Please design the piece that sets the tooth mesh of a hypoid ring gear in a robot's forearm drive. It lies between the gear's back and the inner ring of a crossed roller bearing, and the nominal gap is 0.5 mm.

Everything is measured from the common axis. A nose of 79.96 mm diameter passes through and centres gear and bearing. The gear's flat land ends at 112 mm diameter, and the bearing's outer ring begins at 114; don't touch it. Ten M5 screws on a 97 mm circle, from 0° in steps of 36°, clamp the stack with 92 kN. Two 6 mm dowels on the same circle, at 18° and 198°, carry up to 170 N m from gear to forearm.

It runs in oil. One per robot, 1,200 a year.

The shim has one task, holding the distance, so it should neither centre anything nor carry torque. Its bore is 80.6 mm, loose on the nose. The dowel holes are 6.6 mm, so the dowels pass without touching and a thin edge never has to take their load.

The outside is 112 mm, the full width of the gear's land and still clear of the bearing's outer ring. With ten 5.5 mm screw holes that leaves about 4,400 mm². The 92 kN clamp then presses with 21 MPa, far too little to squash steel.

I cut it by laser from 0.5 mm DC01 shim stock. The rolled faces set the thickness, and another gauge can be cut to the same outline if the measured mesh asks for it. In oil it needs no coating, which would only add an uncertain thickness.

The part in OpenSCAD (millimetres):

```openscad
// J4 ring shim.

$fn = 96;

SHIM = 0.5;  // the usual one of the sets from which hypoid meshes and bearing stacks are shimmed
CLEAR_5 = 5.5;
CLEAR_6 = 6.6;
J4_INNER_PCD = 97;
J4_DOWEL_ANGLES = [18, 198];  // on the circle of the forearm's screws, each midway between two of them

OUTER_R = 56;
INNER_R = 40.3;
SCREWS = 10;

// Holes on a pitch circle, at the angles listed.
module holes(d, pcd, angles) {
    for (a = angles)
        rotate(a)
            translate([pcd / 2, 0])
                circle(d = d);
}

linear_extrude(SHIM)
    difference() {
        circle(OUTER_R, $fn = 360);
        circle(INNER_R, $fn = 360);
        holes(CLEAR_5, J4_INNER_PCD, [for (k = [0 : SCREWS - 1]) 360 * k / SCREWS]);
        holes(CLEAR_6, J4_INNER_PCD, J4_DOWEL_ANGLES);
    }
```
